- Insulates the back of the cold air duct in a wall air conditioner, to keep the duct from sweating into the pipe space behind it.
- Datum: front lip of the duct's floor, on its air face; distances run up the floor, which rises at 40°.
- Duct wall: 2.5 mm plastic, flat for 80 mm, then curving upright at 52.5 mm radius on its back.
- Casing underside: its inner face meets the floor's back 5 mm from the lip and diverges at 41.5°.
- Back plane of the unit: upright, 82 mm behind the lip.
- End walls behind the curve: 613 mm apart.
- Twelve vane pins come through the floor at 42 mm, 3.1 mm past its back, and turn within a 5.1 mm circle.
- Air in the duct is near 18 °C, in a humid room at 27 °C. No load.
- Needed: 200,000 a year.

The section is the same all along the duct, so this is a foam profile cut to 609 mm, which leaves more than a millimetre at each end wall. It is glued to the duct's back.

Under the flat floor the foam is 5 mm thick. It starts 14 mm from the lip, where the wedge above the casing's underside has opened enough to take it. Behind the curve it fills the corner, then thins to about 3 mm as the duct nears the back plane. That upper edge insulates least, and I accept it.

The vane pins must turn freely. A groove 3.3 mm deep and 6 mm wide at its bottom runs the whole length, clears them by about 0.9 mm at each side, and leaves 1.7 mm of foam beneath. One groove is simpler to cut than twelve pockets.

The part in CadQuery (millimetres):

```python
"""Scroll lagging.

The origin is on the room's wall, with y toward the wall and z up. The front lip of the duct's floor
is at y = -86, z = 3.5, and the middle of the foam's length at x = -37.5.
"""

import math
import cadquery as cq

WALL, GAP = 2.5, 0.4
SEAM = -86
MID = -37.5
LIP = (SEAM, 3.5)
FLOOR_ANGLE = 40
FLOOR = cq.Plane(
    origin=(0, *LIP),
    xDir=(1, 0, 0),
    normal=(0, -math.sin(math.radians(FLOOR_ANGLE)), math.cos(math.radians(FLOOR_ANGLE))),
)
THROAT_R, SCROLL_REAR = 50, -7
FOAM_T = 5
SHEET = 0.76
CHEEK_HALF = 304.6
VANE_AT = 42
BEAD = 3
BACK = -(SHEET + BEAD)  # the unit's back plane, held off the wall by the sheet and raised beads of its wall plate
TOP = 76


def on(plane, y, z=0):
    """The section point at y, z of a plane that lies along the unit."""
    return plane.toWorldCoords((0, y, z)).toTuple()[1:]


def throat_point(angle):
    """The point at an angle, in degrees, on the back of the throat's wall."""
    a = math.radians(angle)
    return (throat_y + throat_r * math.cos(a), throat_z + throat_r * math.sin(a))


throat_r = THROAT_R + WALL
throat_y = SCROLL_REAR - THROAT_R
throat_z = (
    LIP[1]
    + THROAT_R / math.cos(math.radians(FLOOR_ANGLE))
    + (throat_y - LIP[0]) * math.tan(math.radians(FLOOR_ANGLE))
)
low = FLOOR_ANGLE - 90  # where the throat leaves the floor
high = math.degrees(math.asin((TOP - throat_z) / throat_r))


def scroll_lagging():
    """Lies on the back of the outlet's floor and the throat, with a groove for the vanes' barbs."""
    back, groove = -WALL - FOAM_T, -WALL - 3.3
    section = cq.Workplane("YZ", origin=(MID, 0, 0))
    lagging = (
        section.moveTo(*on(FLOOR, 14, -WALL))
        .lineTo(*on(FLOOR, 14, back))
        .lineTo(*on(FLOOR, 100, back))
        .lineTo(BACK - GAP, TOP)
        .lineTo(*throat_point(high))
        .threePointArc(throat_point((low + high) / 2), throat_point(low))
        .close()
        .extrude(CHEEK_HALF, both=True)
    )
    barbs = (
        cq.Workplane("YZ", origin=(MID, 0, 0))
        .polyline([on(FLOOR, VANE_AT + y, z) for y, z in ((-4, 0), (4, 0), (3, groove), (-3, groove))])
        .close()
        .extrude(CHEEK_HALF + 1, both=True)
    )
    return lagging.cut(barbs)


result = scroll_lagging()
```
